The moving top of a linear axis. Heights are from the bed, lengths from its middle, widths from the centre plane.

- Two carriers below: shared tongue 17 mm wide, top at 41.5; M5 threads at ±26.5 and ±39.5; grease inlets at length 33, width 6, and at -33, -6.
- Beam: 40 mm wide, top at 40, edges chamfered 3 mm.
- Cover strip: 31.5 mm wide, ribs 1 mm deep; passes over the carriers between 46.95 and 47.55. A loose bar, 14 x 2 mm, lies on it.
- Strip rollers, 32 mm long, on 3 mm pins: 5.5 across at ±50, height 43; 8.6 across at ±71, height 44.5. The outer two must come out in service.
- End caps: at ±76, M3 screws at ±12, height 53.
- Grease nipples: M3, heads 5.5 mm across and 1.5 high, at ±33 on both sides, height 44. An O-ring, 2.5 x 1 mm, seals each carrier's inlet.
- Customer's load: M5 at ±10 and ±60, widths ±14; 3 mm dowels at ±68, widths ±15.5.
- Loads: 1000 N along, 450 N across, 600 N normal, 10 Nm roll, 30 Nm pitch.
- Room: 45 mm wide, 65 high. 1000 a year.

The strip must pass through the plate, between the load and the carriers. Milling a tunnel 33 mm wide and 1.7 high through 152 mm isn't practical, and a split plate would need a bolted joint under the load. A hollow extrusion in 6063-T6 has the tunnel already, along with the bar's channel and skirts that cover the beam's chamfers with a 0.5 mm gap.

The top is at 57 mm. Its middle 20 mm is relieved by 0.3 mm, so loads rest on the two lands beside it. The load holes are blind and stop 0.8 mm above the tunnel.

A groove 17.05 mm wide fits the tongue. In roll, 10 Nm over its 8.5 mm half-width pulls with 1.2 kN, shared by four M5 screws. In pitch, 30 Nm over the 66 mm between their pairs pulls two of them with 0.45 kN. They go in from above, and their heads sink below the tunnel's floor, clear of the strip.

Bays milled from below house the rollers and leave side walls of 3.5 mm. The inner pins press into 2.97 mm holes. For the outer pins one wall is drilled 3.05 mm and the other threaded M3, so they unscrew.

The model, in FreeCAD:

```python
"""Carriage plate."""

import FreeCAD as App
import Part
from FreeCAD import Vector

WIDTH = 40
EDGE_R = 2  # the plate's long top edges
CORE = {3: 2.5, 4: 3.3, 5: 4.2}  # tap drills
PITCH = {3: 0.5, 4: 0.7, 5: 0.8}
CLEAR = {3: 3.4, 4: 4.5, 5: 5.5}  # clearance holes
PROFILE_H = 40
PIN_D, PIN_TIGHT = 3, 2.97  # parallel pins, and the reamed hole that grips them
REAM_STOCK, REAM_ROOM = 0.2, 0.6  # a blind reamed hole is drilled so much smaller and deeper
CARRIAGE_L, CARRIAGE_TOP, CARRIAGE_SIDE = 160, 57, 18.5
CAP_T = 4
PLATE_L = CARRIAGE_L - 2 * CAP_T
PLATE_Z, SKIRT_Z, SKIRT_LAND = PROFILE_H + 0.5, CARRIAGE_TOP - CARRIAGE_SIDE, 0.8
TOP_RELIEF_W, TOP_RELIEF = 20, 0.3  # the load bears on the two lands beside it
TUNNEL_W, TUNNEL_ZS, TUNNEL_R = 33, (46.3, 48), 0.4  # the strip's way through the plate
TROUGH_W, TROUGH_Z = 22, 45.8  # deeper under the strip's ribs
GLIDE_W = 14
GLIDE_T = 2
GLIDE_PLAY = 0.4
BAY_X, BAY_R, BAY_Z = 46, 2, 47  # where the roller bays begin
VAULT_X, VAULT_R, VAULT_Z = 66, 2.5, 49.4  # headroom of the press rollers
PRESS_X, PRESS_Z, LIFT_X, LIFT_Z = 71, 44.5, 50, 43  # roller axles and pins
AXLE_HOLE = PIN_D + 0.05
ARCH_R = 2.5  # notch in the skirt under each outer pin
NIPPLE_X = 33
NIPPLE_Z = 44
NIPPLE_HEAD = 1.5
NIPPLE_SEAT_D, NIPPLE_THREAD = 6, 6
WAY_D = 2
O_SEAT_D = 4.6
O_SEAT_DEPTH = 0.8
WAY_Y = 6  # the carriers' grease inlets: at +y on the +x end, at -y on the other
BOLT_XS = (26.5, 39.5)  # screws into the carriers
PLUG_D = 12
PLUG_SEAT = 4
ACCESS_D, SINK_D, SINK_Z = 11.4, 11.2, 45.6  # for countersunk screws ISO 10642 M5
LOAD_HOLES = [(x, y) for x in (-60, -10, 10, 60) for y in (-14, 14)]
LOAD_THREAD, LOAD_DEPTH = 7, 8.2  # M5, blind, with a flat floor over the tunnel
LOAD_DOWELS, LOAD_DOWEL_DEPTH = [(x, y) for x in (-68, 68) for y in (-15.5, 15.5)], 3  # 3 H7, to locate the load
CAP_SCREWS, CAP_THREAD = [(-12, CARRIAGE_TOP - 4), (12, CARRIAGE_TOP - 4)], 8
NECK_TOP = 41.5
TONGUE_W = 17
TONGUE_PLAY = 0.05
STRIP_RISE = 7.55
GLIDE_Z = PROFILE_H + STRIP_RISE
UP = Vector(0, 0, 1)
DOWN = Vector(0, 0, -1)
AHEAD = Vector(1, 0, 0)


def both_sides(half):
    return half + [(-y, z) for y, z in reversed(half)]


def bar(half):
    """A bar as long as the plate, from one half of its section."""
    points = [Vector(-PLATE_L / 2, y, z) for y, z in both_sides(half)]
    return Part.Face(Part.makePolygon(points + points[:1])).extrude(AHEAD * PLATE_L)


def long_edges(shape):
    return [e for e in shape.Edges if e.BoundBox.XLength > PLATE_L / 2]


def bore(part, points, way, d, depth, lead_in=0):
    """A flat-bottomed hole from each of the points, going the given way."""
    part = part.cut([Part.makeCylinder(d / 2, depth, p, way) for p in points])
    if lead_in:
        part = part.cut([Part.makeCone(d / 2 + lead_in, d / 2, lead_in, p, way) for p in points])
    return part


def tapped(part, points, way, m, thread):
    """A blind tapped hole, drilled three pitches deeper than its thread."""
    part = bore(part, points, way, m, thread)
    return bore(part, points, way, CORE[m], thread + 3 * PITCH[m])


def reamed(part, points, way, d, depth):
    """A blind reamed hole, with the drilled room under it."""
    part = bore(part, points, way, d, depth, 0.3)
    return bore(part, points, way, PIN_D - REAM_STOCK, depth + REAM_ROOM)


def carriage_outline():
    """The skirts reach down over the profile's chamfers."""
    side, inner = WIDTH / 2, WIDTH / 2 - SKIRT_LAND
    outline = bar([(inner - PLATE_Z + SKIRT_Z, PLATE_Z), (inner, SKIRT_Z), (side, SKIRT_Z), (side, CARRIAGE_TOP)])
    return outline.makeFillet(EDGE_R, [e for e in long_edges(outline) if e.CenterOfMass.z > CARRIAGE_TOP - 0.1])


def carriage_body():
    (floor, roof), glide = TUNNEL_ZS, (GLIDE_W + GLIDE_PLAY) / 2
    half = [(TROUGH_W / 2, TROUGH_Z), (TROUGH_W / 2 + floor - TROUGH_Z, floor), (TUNNEL_W / 2, floor), (TUNNEL_W / 2, roof), (glide, roof), (glide, GLIDE_Z + GLIDE_T)]
    tunnel = bar(half)
    tunnel = tunnel.makeFillet(TUNNEL_R, long_edges(tunnel))
    relief = Part.makeBox(PLATE_L, TOP_RELIEF_W, 2 * TOP_RELIEF, Vector(-PLATE_L / 2, -TOP_RELIEF_W / 2, CARRIAGE_TOP - TOP_RELIEF))
    relief = relief.makeFillet(0.25, long_edges(relief))
    return carriage_outline().cut(tunnel).cut(relief)


plate = carriage_body()
for x, r, top in ((BAY_X, BAY_R, BAY_Z), (VAULT_X, VAULT_R, VAULT_Z)):  # roller bays
    length = PLATE_L - 2 * x
    for middle in (-PLATE_L / 2, PLATE_L / 2):
        bay = Part.makeBox(length, TUNNEL_W, top - SKIRT_Z, Vector(middle - length / 2, -TUNNEL_W / 2, SKIRT_Z))
        bay = bay.makeFillet(r, [e for e in bay.Edges if e.BoundBox.ZLength > 1])
        plate = plate.cut(bay)
    plate = plate.removeSplitter()

# groove for the carriers' tongues
groove_w = TONGUE_W + TONGUE_PLAY
plate = plate.cut(Part.makeBox(PLATE_L, groove_w, NECK_TOP - SKIRT_Z, Vector(-PLATE_L / 2, -groove_w / 2, SKIRT_Z)))

points = [Vector(x, y, CARRIAGE_TOP) for x, y in LOAD_HOLES]
plate = bore(plate, points, DOWN, 5, LOAD_THREAD)
plate = bore(plate, points, DOWN, CORE[5], LOAD_DEPTH)
points = [Vector(x, y, CARRIAGE_TOP) for x, y in LOAD_DOWELS]
plate = reamed(plate, points, DOWN, PIN_D, LOAD_DOWEL_DEPTH)

for end in (-1, 1):
    points = [Vector(end * x, 0, CARRIAGE_TOP) for x in BOLT_XS]
    plate = bore(plate, points, DOWN, PLUG_D, PLUG_SEAT)
    plate = bore(plate, points, DOWN, ACCESS_D, CARRIAGE_TOP - SINK_Z)
    points = [Vector(end * x, 0, SINK_Z) for x in BOLT_XS]
    plate = bore(plate, points, DOWN, CLEAR[5], CARRIAGE_SIDE, (SINK_D - CLEAR[5]) / 2)

    points = [Vector(end * NIPPLE_X, end * WAY_Y, NECK_TOP)]
    plate = bore(plate, points, UP, WAY_D, NIPPLE_Z - NECK_TOP)
    plate = bore(plate, points, UP, O_SEAT_D, O_SEAT_DEPTH)

    points = [Vector(end * PLATE_L / 2, y, z) for y, z in CAP_SCREWS]
    plate = tapped(plate, points, Vector(-end, 0, 0), 3, CAP_THREAD)

    for side in (-1, 1):
        inward = Vector(0, -side, 0)
        points = [Vector(end * NIPPLE_X, side * WIDTH / 2, NIPPLE_Z)]
        plate = bore(plate, points, inward, NIPPLE_SEAT_D, NIPPLE_HEAD)
        plate = tapped(plate, points, inward, 3, NIPPLE_THREAD)
        points = [Vector(end * LIFT_X, side * WIDTH / 2, LIFT_Z)]
        plate = bore(plate, points, inward, PIN_TIGHT, WIDTH / 2)
        # the axle slips through the -y wall and screws into the other
        points = [Vector(end * PRESS_X, side * WIDTH / 2, PRESS_Z)]
        plate = bore(plate, points, inward, AXLE_HOLE if side < 0 else 3, WIDTH / 2)

    # the grease way joins the nipples of both sides
    across = Vector(0, -1, 0)
    plate = bore(plate, [Vector(end * NIPPLE_X, WIDTH / 2, NIPPLE_Z)], across, WAY_D, WIDTH)
    plate = bore(plate, [Vector(end * PRESS_X, WIDTH / 2, PLATE_Z - ARCH_R)], across, 2 * ARCH_R, WIDTH)

result = plate.removeSplitter()
Part.show(result)
```
